- Holds the servo motor that turns a robot arm's base axis through a toothed belt, and lets a fitter set the belt's tension.
- Datum: the motor's axis. The driven axis is parallel, 60.1 mm ahead.
- Motor: 60 mm square, pilot Ø50 × 2.5, four M5 threads on Ø70 at 45°, 1.5 kg. It hangs below.
- Support: two posts Ø16 with M6 screws through them, 5.9 mm behind the datum and 44 mm to each side.
- Load: belt pull of 150 N toward the driven axis, 20 mm above the motor's face; 3 N m of motor torque.
- Room: 111 mm across the posts' line.
- Dry, inside a closed base; 400 a year.

Belt tension and stiffness govern this piece. The belt pulls 20 mm above the motor's face, so it tilts the motor by 150 × 0.02 = 3 N m, and the plate has to resist that between the motor and two posts in one line. I take 4.76 mm sheet. A 3.04 mm one would bend (4.76 / 3.04)³ = 3.8 times as far.

The posts' holes are slots, 6.6 mm wide with 4 mm of travel along the line between the axes. The fitter slackens two M6 screws, pulls the motor back and clamps it.

A Ø50.4 hole takes the pilot, and four Ø5.5 holes take the motor's screws. The outline is 66 × 106 mm: the width covers the motor, and the length just covers the posts' full faces. It is flat and all its holes go straight through, so laser cutting makes it in one step from 5052-H32.

CAD program (CadQuery, mm):

```python
"""J1 motor plate."""

import math
import cadquery as cq

CLEARANCE = {2: 2.4, 2.5: 2.9, 3: 3.4, 4: 4.5, 5: 5.5, 6: 6.6, 10: 11}
J1_POSTS = [(-66, 44), (-66, -44)]
BASE_SERVO = {"pilot_d": 50, "bolts": (70, 4, 5)}
THICK_PLATE = 4.76
HTD5 = (5, 0.57, 2.2, 3.3, 1.7)
J1_STAGE = {"kind": HTD5, "length": 285, "motor_teeth": 25, "teeth": 40}


def belt_centres(kind, length, motor_teeth, teeth):
    """The distance between a stage's pulleys that its belt gives."""
    free = length - kind[0] * (motor_teeth + teeth) / 2
    step = kind[0] * (motor_teeth - teeth) / math.tau
    return (free + math.sqrt(free ** 2 - 8 * step ** 2)) / 4


J1_MOTOR_X = -belt_centres(**J1_STAGE)


def moved(points, by):
    return [(x + by[0], y + by[1]) for x, y in points]


def slots(part, points, thread, travel=2):
    """Slots along x, by which a motor is shifted to tension its belt."""
    width = CLEARANCE[thread]
    return part.pushPoints(points).slot2D(travel + width, width).cutThruAll()


def motor_plate(size, corner, thick, pilot_d, bolts):
    bolt_circle, count, thread = bolts
    return (
        cq.Workplane("XY")
        .rect(*size)
        .extrude(thick)
        .edges("|Z")
        .fillet(corner)
        .faces(">Z")
        .workplane(origin=(0, 0, 0))
        .hole(pilot_d + 0.4)
        .polarArray(bolt_circle / 2, 45, 360, count)
        .hole(CLEARANCE[thread])
    )


result = slots(motor_plate((66, 106), 8, THICK_PLATE, **BASE_SERVO), moved(J1_POSTS, (-J1_MOTOR_X, 0)), 6, 4)
```
